One side of a robot's forearm carries a belt drive that has to be shut off from spatter and knocks. Measure from the wrist's tilt axis and the forearm's flat side face. A pulley, 51 mm across, sits on the axis, and its screw heads end 21.2 mm off the face. The motor's pulley, 37 mm across, sits 201 mm behind and 64 mm above the axis, and its flange ends 19.4 mm off the face. The face is rounded 65 mm about the axis and arches back to a round of 38 mm radius, 361 mm behind and 60 mm above. Six M4 threads lie at (−72, −17), (−160, 2), (−270, 10), (−388, 13), (−382, 76) and (−104, 73). A foam gasket holds the cover 1 mm off the face. Round the axis, a 104 mm cap, 3 mm thick, with four M3 screws on 94 mm, must give access to the pulley. 400 are needed yearly.

This is a shallow dish, 24 mm deep from rim to crown, which follows the forearm's outline and draws in toward the crown. It is sand-cast in A356, with walls of 4 to 4.5 mm that take knocks better than thin sheet. At 400 a year a wooden or resin pattern is cheap, and the rim-down shape needs only one core.

The ceiling stands 1.6 mm clear of the motor pulley's flange. Each of the six screw bosses runs out into the side wall, so it is stiff and leaves no thin sand between boss and wall. The screw holes are counterbored to 13 mm below the crown. That sinks the two upper heads by about 9 mm. The four lower ones lie where the side slopes away, and two of them, at (−160, 2) and (−270, 10), are only just flush at their outer edge.

Round the axis the crown is open by about 84 mm for the pulley. The cap lies in a bored seat, 104.4 mm across and 1.5 mm deep, which centres it. Its four M3 threads run right through the 3.5 mm of metal under the seat, where the core leaves 1 mm extra.

The model, in CadQuery:

```python
"""Far cover, built as the mirror image of the near cover on the forearm's other side.
The wrist's tilt axis is y, x points forward and z up. y = 0 is the forearm's middle; the side face under this cover lies at y = 69."""

import math
import cadquery as cq

DRAFT = 1.5
GASKET_GAP = 1
CHEEK_R = 65
FOREARM_OUTLINE = [(0, 0, CHEEK_R), (-14, 85, -20), (-275, -798, 900), (-361, 60, 38), (-383, 17, 20), (-265, -702, -700), (-109, -112, -90)]
FOREARM_HALF = 69
COVER_Y, CAP_D, CAP_HOLE, CAP_TAP_DEPTH = 94, 104, 84, 6
COVER_CROWN = [(0, 0, 56), (-14, 85, -29), (-275, -798, 891), (-361, 60, 29), (-374, 39, 15), (-265, -682, -710), (-134, -84, -99)]
COVER_OUTSIDE = [(-67, 0, 0), (-76, 0, 0.07), (-84, 0, 0.26), (-90, 0, 0.58), (-COVER_Y, 0, 1)]  # y, inset, share of the way to the crown
COVER_INSIDE = [(-66, 4.5, 0), (-74, 4.5, 0.07), (-81, 4, 0.28), (-87.2, 3, 0.6), (-90, 1, 1)]
COVER_POINTS, COVER_BOSS_R = [(-72, -17), (-160, 2), (-270, 10), (-388, 13), (-382, 76), (-104, 73)], 7
BOSS_ARCS = [6, 5, 5, 4, 3, 2]  # the arc of the forearm's outline nearest to each boss
CAP_SEAT_DEPTH = 1.5


def polar(radius, angle, centre=(0, 0)):
    return centre[0] + radius * math.cos(math.radians(angle)), centre[1] + radius * math.sin(math.radians(angle))


def outline(circles, y, inset=0):
    """The wire at a level y around circles (x, z, radius), anticlockwise, joined by tangents; a negative radius is hollow."""
    circles = [(x, z, r - inset) for x, z, r in circles]
    pairs = list(zip(circles, circles[1:] + circles[:1]))
    normals = [math.degrees(math.atan2(b[1] - a[1], b[0] - a[0]) - math.acos((a[2] - b[2]) / math.dist(a[:2], b[:2]))) for a, b in pairs]
    path = cq.Workplane("XZ", origin=(0, y, 0)).moveTo(*polar(circles[0][2], normals[-1], circles[0]))
    for (a, b), before, after in zip(pairs, normals[-1:] + normals, normals):
        sweep = (after - before) % 360 if a[2] > 0 else -((before - after) % 360)
        path = path.threePointArc(polar(a[2], before + sweep / 2, a), polar(a[2], after, a)).lineTo(*polar(b[2], after, b))
    return path.close().val()


def side_dish(levels):
    """A loft from the forearm's outline at the rim to the flat of the cover's crown."""
    wires = []
    for y, inset, share in levels:
        between = [tuple(a + share * (b - a) for a, b in zip(rim, crown)) for rim, crown in zip(FOREARM_OUTLINE, COVER_CROWN)]
        wires.append(outline(between, y, inset))
    return cq.Workplane(obj=cq.Solid.makeLoft(wires))


def boss(x, z, arc):
    """A screw boss that runs out into the wall, widest at the crown."""
    cx, cz, r = arc
    foot = polar(abs(r), math.degrees(math.atan2(z - cz, x - cx)), (cx, cz))
    circles = [(x, z, COVER_BOSS_R + 0.5), (*foot, COVER_BOSS_R + 1)]
    low = 5 - FOREARM_HALF
    inset = (low + COVER_Y) * math.tan(math.radians(DRAFT))
    return cq.Workplane(obj=cq.Solid.makeLoft([outline(circles, low, inset), outline(circles, -COVER_Y)], True))


# The room for the belt, with the opening under the cap. Each screw boss runs out into the wall.
core = side_dish(COVER_INSIDE)
for (x, z), k in zip(COVER_POINTS, BOSS_ARCS):
    core = core.cut(boss(x, z, FOREARM_OUTLINE[k]))
cap_land = (
    cq.Workplane("XY")
    .polyline([(0, 5 - COVER_Y), (CAP_D / 2 - 1, 5 - COVER_Y), (CAP_D / 2 + 1, 3 - COVER_Y), (0, 3 - COVER_Y)])
    .close()
    .revolve(360, (0, 0, 0), (0, 1, 0))
)
opening = cq.Workplane("XZ", origin=(0, 12 - COVER_Y, 0)).circle(CAP_HOLE / 2 + 1).extrude(22, taper=4)
core = core.cut(cap_land).union(opening)

# The near cover as cast: a dish over the belt.
cover = side_dish(COVER_OUTSIDE).cut(core)

# Machined rim and cap seat
rim = cq.Workplane("XY").box(490, 8, 230).translate((-168, 4 - FOREARM_HALF - GASKET_GAP, 0))
crown = cq.Workplane("XZ", origin=(0, -COVER_Y, 0))
cap_seat = crown.circle((CAP_D + 0.4) / 2).extrude(-CAP_SEAT_DEPTH)
cover = cover.cut(rim).cut(cap_seat)

# Counterbored M4 clearance holes and tapped M3 holes for the cap
cover = (
    cover.copyWorkplane(crown)
    .pushPoints(COVER_POINTS)
    .cboreHole(4.5, 7.5, 13, COVER_Y - FOREARM_HALF)
)
cover = (
    cover.copyWorkplane(cq.Workplane("XZ", origin=(0, CAP_SEAT_DEPTH - COVER_Y, 0)))
    .polarArray(94 / 2, 45, 360, 4)
    .hole(3, CAP_TAP_DEPTH)
)

result = cover.mirror("XZ")
```
